A camera pod hangs under a drone's nose on four rubber mounts, and this part joins the mounts to the pod's pan motor. From the pan axis, the mounts have M3 studs at ±30 mm both ways and stand on top. The motor hangs below, with a 35 mm base and four M2.5 threads on a 28 mm circle at 45°. A slip ring stands on top, with a 25 × 12.5 mm flange and M2.5 screws at ±9 mm; its 5.9 mm core runs down through the motor. Everything enters from below through a 100 mm round opening, which also lets in the body's cooling air. The pod may weigh 0.8 kg, and gusts reach 4 g. The run is 120 a year.

At 4 g the pod pulls with 31 N, or 8 N on each mount. A flat plate carries that easily, so the outline is decided by the opening and the air.

I make it a four-armed star, laser-cut from 6061-T6. The arms reach about 48 mm from the axis, inside the 50 mm radius of the opening. Between them the edge draws in to a waist, so that air passes.

From a motor screw to a mount is 28 mm, so each arm sees about 220 N mm. At its root it is some 31 mm wide and 3 mm thick, with 46 mm³, and the stress is 5 N/mm². The 3 mm is there for the threads: mounts and slip ring screw straight into the plate, without nuts. The motor gets 2.9 mm clearance holes, and the slip ring's core an 8 mm hole. The plate is anodised against the damp air.

The part in CadQuery (millimetres):

```python
"""Pod plate."""

import math
import cadquery as cq

PAN_MOTOR = dict(d=35, h=20, base=(35, 8), shaft=8, bore=6, bearing=(12, 2.5), teeth=12, feet=(2.5, 28), hub=(2.5, 19, 4), nose=0)
RING_SCREWS = [(-9, 0), (9, 0)]
POD_PLATE_T = 3
POD_DAMPERS = [(x, y) for x in (-30, 30) for y in (-30, 30)]
CLEAR = {2.2: 2.5, 2.5: 2.9, 3: 3.4, 4: 4.5, 5: 5.5}                                  # clearance holes


def circle_of(pcd, angles=(45, 135, 225, 315)):
    return [(pcd / 2 * math.cos(math.radians(a)), pcd / 2 * math.sin(math.radians(a))) for a in angles]


def from_axis(edge):
    """Distance of an upright edge from the Z axis."""
    return math.hypot(edge.Center().x, edge.Center().y)


outline = [corner for k in range(4) for corner in circle_of(44, [90 * k]) + circle_of(97, [90 * k + 38, 90 * k + 52])]

plate = cq.Workplane("XY").polyline(outline).close().extrude(POD_PLATE_T)
plate = plate.edges("|Z").filter(lambda e: from_axis(e) > 40).fillet(4)
plate = plate.edges("|Z").filter(lambda e: from_axis(e) < 23).fillet(6)

result = (
    plate.faces(">Z").workplane(origin=(0, 0, 0))
    .pushPoints(POD_DAMPERS).hole(3)
    .pushPoints(RING_SCREWS).hole(2.5)
    .pushPoints(circle_of(PAN_MOTOR["feet"][1])).hole(CLEAR[2.5])
    .pushPoints([(0, 0)]).hole(8)
)
```
